- Upright fire wall beside a battery module, inside a folded steel case that is open aft.
- Datum: the case's outer front lower corner; x aft, z up.
- Case: front, floor and roof of 0.6 sheet, 389 high outside. The wall joins all three.
- The open end follows a bulkhead's outer face, from x = 266 at the floor to 352 at the roof.
- Walls stand 200 apart. Modules between them are 195 wide and slide past.
- If a module burns, its neighbour and the cabin must be shielded while gas escapes aft.
- No structural load.
- Twelve a year.

A wall here has to survive flame and stay thin. Stainless 304 stays solid at temperatures that melt aluminium, and it welds to the steel case. I use 0.6 mm, the same as the case, so both sides of each weld heat alike. It leaves 199.4 mm between bare walls, or 2.2 mm on each side of a module.

A bare wall stops flame but not heat. At 600 °C its 388 mm of height grow by 4 mm. Held by cooler sheet, it bows well past the 2.2 mm gap and lays hot steel on the next module. The left and right walls face the cabin, and at that heat they glow. So I line both faces of the middle wall and the inner faces of the other two after welding, with 1 mm aerogel felt under 0.2 mm mica sheet. The mica takes the rubbing as modules slide past. Silicone bonds the lining, which stops 3 mm short of the welds and leaves 1 mm on each side of a module. The silicone burns away in a long fire, so two 10 mm wide strips of 0.1 mm stainless steel run over the mica on each lined face, from front to rear. Their ends are spot-welded to the wall in small notches in the lining, and hold it up without the silicone. Under the strips, 0.9 mm is left beside a module.

Mica alone is too poor an insulator. Between 600 °C and a module at 60 °C, two 1 mm sheets at 0.3 W/(m·K) pass about 80 kW/m² with the wall bowed against the module. Two layers of felt at 0.04 W/(m·K) pass 11 kW/m², or 1.1 kW over a module's side of 265 x 385 mm. That warms its 38 kg, at about 1 kJ/(kg·K), by 1.7 K a minute. The left and right walls have one layer and settle near 350 °C, where the felt passes 10 kW/m² and the steel sheds as much. They don't glow, but can still scorch what is close.

The case's front, roof and floor face the cabin too. I ask the case's designer to line them inside in the same way, with the openings left free. The 1.2 mm fits, as a module stands 2.4 mm from the front and 2.8 mm from the roof, and its skids lift it 2 mm off the floor. Under the skids the floor stays bare and passes more heat.

The lining only slows the heat, and the cells beside the wall warm faster than the module as a whole. So one module must be burnt beside another in a lined case, with the heat on the cabin's side measured too, before anyone flies with it.

The outline sits one sheet thickness inside the front, floor and roof, so its edges meet their inner faces and can be welded along their whole length. The corners are rounded by only 0.6 mm, to follow the folds without leaving a hole for gas.

The rear edge leans by 12.5° with the bulkhead, so the barrier reaches the outside at every height. The piece is flat and symmetrical through its thickness. One laser-cut shape therefore serves as left, middle and right wall.

CAD program (FreeCAD, mm):

```python
"""Case wall, drawn flat: x aft and y up from the case's outer front lower corner. Its rear edge leans with the bulkhead."""

from math import cos, radians, tan
import FreeCAD as App
import Part
from FreeCAD import Vector

UP = Vector(0, 0, 1)


def slope(angle):
    return tan(radians(angle))


PANEL = 12
NOTCH_Z = 690
BACK_X, BACK_LEAN = 1690, 12.5  # the rear bulkhead leans aft from this x at the height NOTCH_Z
CHORD_Z = 600
CHORD = 100
CHORD_TOP = CHORD_Z + CHORD / 2


def on_back(z, off):
    """A point so far aft of the rear bulkhead's seat."""
    return BACK_X + (z - NOTCH_Z) * slope(BACK_LEAN) + off / cos(radians(BACK_LEAN)), z


MODULE = (265, 195, 385)
RACK_BEAM = 120
RACK_TOP = CHORD_TOP + RACK_BEAM
CASE_X = 1454
CASE_SHEET = 0.6  # bare steel; a lining of 1.2 is bonded on after welding
CASE_HEIGHT = MODULE[2] + 4


def plate(outline, thickness, corner=4):
    """A flat piece on z = 0 with rounded corners."""
    points = [Vector(x, y, 0) for x, y in outline]
    flat = Part.Face(Part.makePolygon(points + points[:1])).extrude(UP * thickness)
    upright = [e for e in flat.Edges if abs(e.CenterOfMass.z - thickness / 2) < 1e-6]
    return flat.makeFillet(corner, upright)


CASE_ROOF = on_back(RACK_TOP + CASE_HEIGHT, PANEL)[0] - CASE_X

low, high = CASE_SHEET, CASE_HEIGHT - CASE_SHEET

result = plate([(low, low), (CASE_ROOF - CASE_HEIGHT * slope(BACK_LEAN), low), (CASE_ROOF, high), (low, high)], CASE_SHEET, corner=CASE_SHEET)
Part.show(result)
```
